We hang a drone's landing legs from its flat belly on M5 studs. The leg is a spring of flat aluminium tube that must be neither drilled nor squeezed. Your part joins tube to stud.

Take the stud's axis at the belly's face as origin, with z down. The tube runs along x with its centreline 15 mm to one side. It is 18 mm wide and 10 mm deep, has 3 mm corners, and its top touches the belly. Round the stud is a metal sleeve, 8 mm outside and 13 mm long, which takes the nut's whole clamping force. A flat payload plate lies across the sleeve's lower end.

In a hard landing the belly takes the upward push itself. What reaches your part is a sideways drag of about 220 N, half a foot's load, and the tube's tendency to tilt as it bends. Expect mud, rain and frost. Four an aircraft make 600 a year.

The tube may not be cut or pinched, so the joint is a trough bonded round it. The trough is 18.2 mm wide, which leaves 0.1 mm a side for adhesive, and 10.1 mm deep, which leaves as much under the tube while its top still touches the belly. Over a length of 24 mm, floor and sides give about 700 mm² of bond; 220 N of drag is then 0.3 MPa.

Under the tube is a 2.7 mm floor, which brings the height to 12.8 mm, 0.2 mm less than the sleeve's. The outer wall is 1.9 mm. On the stud's side the body widens into an ear with an 8.2 mm hole for the sleeve. The nut's force goes through the metal, so that the plastic can't creep and let the nut go slack. A 10 mm trough over a 3 mm floor, as tall as the sleeve, wouldn't ensure this: a glue film of 0.1 mm and a floor sintered 0.2 mm too thick, which is usual, would stand 0.3 mm proud of the sleeve, and the nut would squeeze tube and plastic. With the 2.7 mm floor, the same errors bring tube, glue and floor to 10 + 0.1 + 2.9 = 13 mm, level with the sleeve. At its nominal size, the payload plate supports the floor once it has given 0.2 mm.

PA12 is tough in frost and takes up little water. The part is sintered from powder, since 600 a year don't pay for a mould. How far the tilting tube loads the floor must be tried in a drop test.

The part in build123d (millimetres):

```python
"""Arch shoe. Bonded round an arch, the leg's flat tube. The stud passes through a sleeve in its ear, so the arch isn't drilled.
The origin is the brief's, but z points up here, so the shoe lies below z = 0."""

from build123d import *

ARCH_Y = 75
ARCH_W = 18
ARCH_T = 10
ARCH_CORNER = 3
TEE_PLAY = 0.2
STUD_Y = 60
SLEEVE_D = 8
SHOE_L, SHOE_EAR, SHOE_WALL, SHOE_FLOOR = 24, 7, 2, 2.7
SHOE_H = ARCH_T + TEE_PLAY / 2 + SHOE_FLOOR  # 0.2 less than the sleeve, so that the nut clamps only metal

reach = ARCH_Y - STUD_Y
with BuildPart() as shoe:
    with BuildSketch():
        with Locations((0, -SHOE_EAR)):
            RectangleRounded(SHOE_L, SHOE_EAR + reach + ARCH_W / 2 + SHOE_WALL, 1.5, align=(Align.CENTER, Align.MIN))
        Circle((SLEEVE_D + TEE_PLAY) / 2, mode=Mode.SUBTRACT)
    extrude(amount=-SHOE_H)
    with BuildSketch(Plane.YZ):
        with Locations((reach, 0)):
            RectangleRounded(ARCH_W + TEE_PLAY, 2 * ARCH_T + TEE_PLAY, ARCH_CORNER)  # its lower half is the trough, with room for adhesive under the tube too
    extrude(amount=SHOE_L, both=True, mode=Mode.SUBTRACT)

result = shoe.part
```
